- Stiffens the plate across the top of a lift tower, where the lift's end buffers push up.
- Datum: the plate's underside, and the bay-side face of the tower.
- Top plate: 8 mm mild steel, spanning 562 mm between two posts. A notch for the ball screw leaves it only 29 mm deep at mid-span. The lift motor's notch leaves 22 mm, from 98 to 142 mm to one side of the middle.
- Push: 2,000 N in this tower, shared by two buffers 42 mm either side of the middle.
- Free space under the plate: from the wall's back, 1.5 mm behind the face, to a bearing housing 7 mm behind it, which may be set up to 0.8 mm nearer. The wall ends 0.5 mm under the plate. Nothing moving comes nearer than 75 mm below the plate.
- The tower is welded and painted as one.
- Two towers per vehicle, 200 ribs a year.

Without help the notched plate fails: 1,000 N x 239 mm = 239 N m on a modulus of 309 mm³ is over 700 MPa. There is only a 5.5 mm slit to work in, so the answer is a thin strip on edge.

A 3 mm strip, 35 mm deep, stands in the slit with 1 mm to the wall and 1.5 mm to the housing, or 0.7 mm with the housing set fully forward. Together with the plate it gives a modulus of about 1,400 mm³, which would mean 170 MPa if the section bent straight up. But the strip hangs near the plate's front edge, so the section also bends sideways, and the stress at the strip's lower edge comes to about 200 MPa, below S235's yield of 235. At the motor's notch, where the bending is down to 183 N m, it is about 160 MPa. That counts the posts as simple supports, which is on the safe side.

Bending is constant between the buffers and falls towards the posts. The full depth therefore runs over the middle 350 mm, and the ends taper to 15 mm. At 550 mm long it drops between the posts with 6 mm to spare at each end. It is a flat laser-cut blank of the plate's own steel, so it welds without trouble, but from the back only: on the other side a fillet of more than 1.5 mm would foul the wall. Stitches with a 3 mm leg over a third of the length, and none within 20 mm of the middle, where the housing sits, carry the 35 N/mm between strip and plate at about 50 MPa. They must not come out larger: in one of the towers the brackets of the lift motor and a limit switch lie flat under the plate from 3.5 mm behind the strip, so a stitch that reaches further there is ground back.

The part in build123d (millimetres):

```python
"""Head rib."""

from functools import cache
from build123d import *

RIB_SIZE = (550, 35, 3)


def mirrored(half):
    """A whole outline from its right half."""
    return [*half, *((-p[0], *p[1:]) for p in reversed(half))]


def outline(points):
    """A sketch through corners (u, v), or (u, v, radius) where they are rounded."""
    face = Face(Wire.make_polygon([p[:2] for p in points]))
    for u, v, radius in (p for p in points if len(p) == 3):
        face = face.fillet_2d(radius, [face.vertices().sort_by_distance((u, v, 0))[0]])
    return face


def prism(axis, sketch, a, b, mode=Mode.ADD):
    """Extrudes a sketch, drawn in the other two coordinates, from a to b along the axis."""
    way = Vector(*(float(axis == k) for k in "xyz"))
    plane = {"x": Plane.YZ, "y": Plane.XZ, "z": Plane.XY}[axis]
    extrude(Pos(way * min(a, b)) * (plane * sketch), abs(b - a), dir=way, mode=mode)


@cache
def make_head_rib():
    """Stands on edge under the top plate, which it keeps below yield when the lift's peak force meets the buffers.
    Drawn flat: y = 0 is its top edge, on the plate's underside, and z runs toward the bay from 5.5 behind the tower's face."""
    length, height, t = RIB_SIZE
    with BuildPart() as p:
        prism("z", outline(mirrored([(length / 2 - 100, -height, 20), (length / 2, -15, 3), (length / 2, 0)])), 0, t)
    return p.part


result = make_head_rib()
```
